This upper half closes a sensor case around the nose of a drone's circuit board. From the centre of its joint with the lower half, front toward -y, the board lies between 0.7 and 2.3 mm up, is 52 mm wide, starts at y = -21.4 and runs on out through the rear; it has 5 mm holes at (±22, -2). Screw heads 5.7 mm wide stand on it at (±21, -13) and (±21, 9), up to 3.95 mm. A receiver 21 mm wide rises from the middle between y = 10 and 14.6, its plug and lead reach forward to about y = -9, and a wall and spacers stand behind y = 14.6. The lower half is 55 x 46 mm at the joint, with its 1 mm floor's inner face 7.3 mm down, and 2.2 x 6.5 mm tapping screws come up through it. Handling is the only load; 3,000 are needed a year.

The screw heads set the height: the roof's underside is at 4.1 mm, just above them, and with 1.2 mm of ABS the frame is 5.3 mm high. It is injection moulded, with 1° of draft on the walls and the window, 0.6° on the bosses and 0.5° in their pilot holes. The lip's faces away from the window, the slits' ends and the rear ends of the side walls are drawn without draft, and need 1° as well before the mould is cut.

A window 34 mm wide leaves room for the receiver, its plug and its lead. Behind y = 14 the roof stops, clear of the wall and spacers, and the rear is open for the board. Round the window a 1 mm lip reaches down to 0.1 mm above the board and closes the gap.

Two bosses, 4.4 mm wide at the tip, pass through the board's holes and stand on the lower half's floor. Their pilot holes taper from 1.8 mm, and each screw has 5.5 mm in the plastic. Small root radii of 0.3 mm ease the stress at the roof. Slits 0.8 mm high at the front corners let a blade prise the halves apart.

CAD program (CadQuery, mm):

```python
"""Case frame."""

from math import radians, tan
import cadquery as cq

BASE_Z = 76
BAY_H = 27
FLOOR_Z = BASE_Z - BAY_H
BOARD_T = 1.6
ADAPTER_Z = FLOOR_Z - BOARD_T
MODULE_SPACER_L = 8
CASE_W, CASE_L, CASE_Y, CASE_R, CASE_REAR_R = 55, 46, -53, 5, 2
CASE_SEAM_Z, CASE_TOP_Z, CASE_BEVEL = 46.7, 52, 0.9
CASE_WALL = 1.2
CASE_FLOOR = 1
CASE_DRAFT = 1
CASE_INNER_R, CASE_ROOT_R = CASE_WALL / 2, CASE_WALL / 4  # inside corners, and the roots of the bosses
CASE_DEPTH = CASE_SEAM_Z - (ADAPTER_Z - MODULE_SPACER_L - CASE_FLOOR)
CASE_WINDOW_W, CASE_WINDOW_Y, CASE_STRIP_END = 34, -72.5, -39
CASE_SLIT_X, CASE_SLIT_L, CASE_SLIT_H = 19, 10, 0.8
CASE_BOSS_X = 22
CASE_BOSS_Y = -55
CASE_BOSS_D = 4.4
CASE_PILOT = 1.8


def case_plan(inset=0):
    return (
        cq.Sketch()
        .rect(CASE_W - 2 * inset, CASE_L - 2 * inset)
        .vertices("<Y")
        .fillet(CASE_R - inset)
        .reset()
        .vertices(">Y")
        .fillet(CASE_REAR_R - inset)
        .reset()
    )


def case_window(z, height, grow=0, angle=0):
    """The window and the wider strip behind it, drawn out up or down from z."""
    x, front, end = CASE_WINDOW_W / 2 + grow, CASE_WINDOW_Y - CASE_Y - grow, CASE_STRIP_END - CASE_Y - grow
    opening = (
        cq.Sketch()
        .push([(0, (front + CASE_L) / 2)])
        .rect(2 * x, CASE_L - front)
        .reset()
        .vertices("<Y")
        .fillet(1 + grow)
        .reset()
    )
    strip = (
        cq.Workplane("XY", origin=(0, 0, z))
        .center(0, (end + CASE_L) / 2)
        .rect(CASE_W - 2 * CASE_WALL + 4 * grow, CASE_L - end)
        .extrude(height, taper=angle)
    )
    return (
        cq.Workplane("XY", origin=(0, 0, z))
        .placeSketch(opening)
        .extrude(height, taper=angle)
        .union(strip)
    )


def frame_room():
    high = CASE_TOP_Z - CASE_SEAM_Z
    slits = (  # slits to prise the halves apart
        cq.Workplane("XY")
        .pushPoints([(i * (CASE_SLIT_X + CASE_SLIT_L), -CASE_L / 2) for i in (-1, 1)])
        .box(2 * CASE_SLIT_L, 2 * CASE_SLIT_L, CASE_SLIT_H, centered=(True, True, False))
    )
    return (
        cq.Workplane("XY")
        .placeSketch(case_plan(CASE_WALL))
        .extrude(high - CASE_WALL, taper=CASE_DRAFT)
        .cut(case_window(FLOOR_Z + 0.1 - CASE_SEAM_Z, high, CASE_FLOOR))
        .faces(">Z")
        .edges()
        .fillet(CASE_INNER_R)
        .union(slits)
    )


def at_bosses(solid):
    return (
        cq.Workplane("XY", origin=(0, 0, CASE_FLOOR - CASE_DEPTH))
        .pushPoints([(i * CASE_BOSS_X, CASE_BOSS_Y - CASE_Y) for i in (-1, 1)])
        .eachpoint(lambda loc: solid.moved(loc), True)
    )


high = CASE_TOP_Z - CASE_SEAM_Z
frame = (
    cq.Workplane("XY")
    .placeSketch(case_plan())
    .extrude(high, taper=CASE_DRAFT)
    .faces(">Z")
    .edges()
    .chamfer(CASE_BEVEL)
    .cut(frame_room())
    .cut(case_window(high, -high, angle=CASE_DRAFT))
)

# open to the rear, where the board runs on out of the case
frame = frame.cut(
    cq.Workplane("XY", origin=(0, CASE_L / 2, 0))
    .box(CASE_W + 2, 2 * CASE_REAR_R, high, centered=(True, True, False))
)

reach = high - CASE_WALL + CASE_DEPTH - CASE_FLOOR
boss = cq.Solid.makeCone(CASE_BOSS_D / 2, CASE_BOSS_D / 2 + reach * tan(radians(0.6)), reach)
pilot = cq.Solid.makeCone(CASE_PILOT / 2, CASE_PILOT / 2 - reach * tan(radians(0.5)), reach)
root_y, root_z = CASE_BOSS_Y - CASE_Y, high - CASE_WALL
frame = (
    frame.union(at_bosses(boss))
    .edges("%CIRCLE")
    .edges(
        cq.selectors.BoxSelector(
            (-CASE_BOSS_X - 1, root_y - 1, root_z - 0.1),
            (CASE_BOSS_X + 1, root_y + 1, root_z + 0.1),
        )
    )
    .fillet(CASE_ROOT_R)
    .cut(at_bosses(pilot))
)

result = frame
```
